- Needed: 300 a year, one on the right side of each delivery robot.
- It holds a sprung whip with a lit flag upright beside a flat plastic side panel, 3.5 mm thick.
- Datum: the panel's outer face, at the lower of two 5.5 mm screw holes. The second hole is 15.5 above it, and a 5 mm hole for the lamp's lead 25.5 above it.
- M5 screws come from inside the panel and reach 7.5 mm beyond its face.
- The whip's axis stands 15 mm out from the panel. Its base has a foot 14 mm across and a hollow M8 stud 10 mm long, through which the lead runs.
- Load: a gale of 25 m/s on the flag, about 6 N, some 600 mm above the lower hole, toward or away from the panel.
- Rain, road salt, -20 to 45 °C. The piece is in plain view.

This is a small block with threads from two sides and a hidden cable path, so I mill it from 6061 bar and paint it. A moulded one would need inserts for the threads, and a tool, for 300 pieces.

In plan it is 24 mm wide, flat against the panel and round outside, so the whip's foot sits fully on it. It is 50 mm high. The M8 thread is 12 deep, but I drill on to 21 mm, where the drilling meets a 5 mm cross hole from the back. The lead runs from the panel up into the hollow stud and never shows.

The gale's moment is about 3.6 N m at the lower edge. With the screws 6.5 and 22 mm above that edge, the upper one pulls with about 150 N, little for an M5 screw that reaches 7.5 mm into aluminium. The top edge has a 1.5 mm chamfer.

The part in build123d (millimetres):

```python
"""Flag mount. About the flag's axis, with its flat back toward +x and its lower face at z = 0. The brief's datum, the lower screw hole at the panel's face, lies at (15, 0, 6.5)."""

import math
from build123d import *

PITCH = {3: 0.5, 4: 0.7, 5: 0.8, 6: 1, 8: 1.25, 12: 1.75}
HALF = 255
FLAG_X = -270
FLAG_D = 24
MOUNT_Z = 405
MOUNT_H = 50
FLAG_LEAD_Z = 437


def tan(angle):
    return math.tan(math.radians(angle))


def outline(*corners):
    """A polygon whose corners (x, y) or (x, y, radius) are rounded where they name a radius."""
    with BuildSketch() as shape:
        turning = sum(a[0] * b[1] - a[1] * b[0] for a, b in zip(corners, corners[1:] + corners[:1]))
        Polygon(*[c[:2] for c in (corners if turning > 0 else corners[::-1])], align=None)
        for x, y, radius in (c for c in corners if len(c) == 3):
            fillet(shape.vertices().sort_by_distance((x, y, 0))[0], radius)
    return shape.sketch


def bores(plane, spots, diameter, depth):
    """Plain holes that start on the plane and run along its normal, as a list of cutters."""
    return [Solid.make_cylinder(diameter / 2, depth, Plane(plane.from_local_coords(spot), plane.x_dir, plane.z_dir)) for spot in spots]


def tapped(point, way, size, depth, drilled=None):
    """A blind tapped hole as a cutter: the thread at its major diameter, and the core hole three pitches deeper."""
    core, end = round(size - PITCH[size] + 0.01, 1) / 2, drilled or depth + 3 * PITCH[size]
    with BuildPart() as hole:
        with BuildSketch(Plane.XZ):
            add(outline((0, 0), (size / 2, 0), (size / 2, depth), (core, depth), (core, end), (0, end + core / tan(59))))
        revolve()
    return Plane(point, z_dir=way) * hole.part


FLAG_SCREW_Z = (MOUNT_Z + 6.5, MOUNT_Z + 22)


def flag_mount_plan():
    back, half = -HALF - FLAG_X, FLAG_D / 2
    return outline((back, -half, 2), (back, half, 2), (-half, half, half - 1), (-half, -half, half - 1))


back = -HALF - FLAG_X
with BuildPart() as mount:
    with BuildSketch():
        add(flag_mount_plan())
    extrude(amount=MOUNT_H)
    chamfer(mount.edges().group_by(Axis.Z)[-1], 1.5)
    add(tapped((0, 0, MOUNT_H), (0, 0, -1), 8, 12, 21), mode=Mode.SUBTRACT)
    add([tapped((back, 0, z - MOUNT_Z), (-1, 0, 0), 5, 10) for z in FLAG_SCREW_Z], mode=Mode.SUBTRACT)
    add(bores(Plane.YZ, [(0, FLAG_LEAD_Z - MOUNT_Z)], 5, back), mode=Mode.SUBTRACT)  # the lamp's lead

result = mount.part
```
